- Finishes the open upper end of a telescope tube. It keeps the thin shell round and gives the hands a safe edge.
- The shell is rolled steel, 0.8 mm thick, 289 mm outside and 287.4 mm inside. It may be drilled near its end.
- Datum: the shell's end face. Near the wall, fittings inside the shell begin 20 mm below it.
- Starlight enters here: keep a clear opening of at least 272 mm, with no bright surface facing inward.
- Users pull and push the tube's sliding section by this edge, with up to about 90 N along the tube.
- It sits at the far end of a balanced tube, so keep it light.
- Dew, knocks, -10 to 35 °C.
- 3,000 a year.

A rolled shell is never quite round, so the ring has a 15 mm spigot that enters it with 0.4 mm of radial clearance and brings it to shape. A shoulder covers the cut edge of the sheet and stands 3.5 mm outside it. Above that the rim is 16 mm high, with a 3 mm outer radius for the hands.

I choose die-cast A380 aluminium. At this volume a die pays, and the ring weighs only about 0.4 kg. All walls have draft, and the die parts at the shoulder.

Six M4 screws hold the shell. The spigot is only about 3 mm thick, which is short for a thread, so six lands on its inside bring it to about 4.9 mm at the screws. They leave 276 mm clear. The bore flares from 280 to 284 mm toward the sky. The outside is painted white and the inside black.

CAD program (CadQuery, mm):

```python
"""Front ring."""

import cadquery as cq

TUBE_R = 144.5


def spaced(count, first=0):
    return [first + k * 360 / count for k in range(count)]


SHELL_T = 0.8
INNER_R = TUBE_R - SHELL_T
RING_R, RING_BORE_R, RING_MOUTH_R, SPIGOT_R, SPIGOT_H, RING_SCREW = 148, 140, 142, INNER_R - 0.4, 15, 7.5
LAND_R, LAND_W = 138.2, 12  # lands inside the spigot give the screws their length of thread
FRONT_RIM = 16
CAGE_ANGLES = spaced(6, 30)
TAP_D, TAP_DEPTH = 4, 5.2

# The shoulder is at z = 0, the rim above it, and below it the spigot that enters the shell.
ring = (
    cq.Workplane("XZ")
    .polyline([
        (RING_BORE_R, 0),
        (RING_BORE_R + 0.35, -SPIGOT_H),
        (SPIGOT_R - 0.2, -SPIGOT_H),
        (SPIGOT_R, 0),
        (RING_R, 0),
        (RING_R - 0.3, FRONT_RIM),
        (RING_MOUTH_R, FRONT_RIM),
    ])
    .close()
    .revolve(360, (0, 0, 0), (0, 1, 0))
)
ring = ring.faces(">Z").edges(cq.selectors.RadiusNthSelector(-1)).fillet(3)
ring = ring.faces(">Z").edges(cq.selectors.RadiusNthSelector(0)).fillet(1)

land = (
    cq.Workplane(cq.Plane((LAND_R + 2, 0, 0), (1, 0, 0), (0, 0, -1)))
    .placeSketch(cq.Sketch().rect(4, LAND_W).vertices().fillet(1))
    .extrude(SPIGOT_H, taper=1)
)
tap = (
    cq.Workplane("YZ", origin=(SPIGOT_R - TAP_DEPTH, 0, -RING_SCREW))
    .circle(TAP_D / 2)
    .extrude(TAP_DEPTH + 0.4)
)

for a in CAGE_ANGLES:
    ring = ring.union(land.rotate((0, 0, 0), (0, 0, 1), a))
for a in CAGE_ANGLES:
    ring = ring.cut(tap.rotate((0, 0, 0), (0, 0, 1), a))

result = ring
```
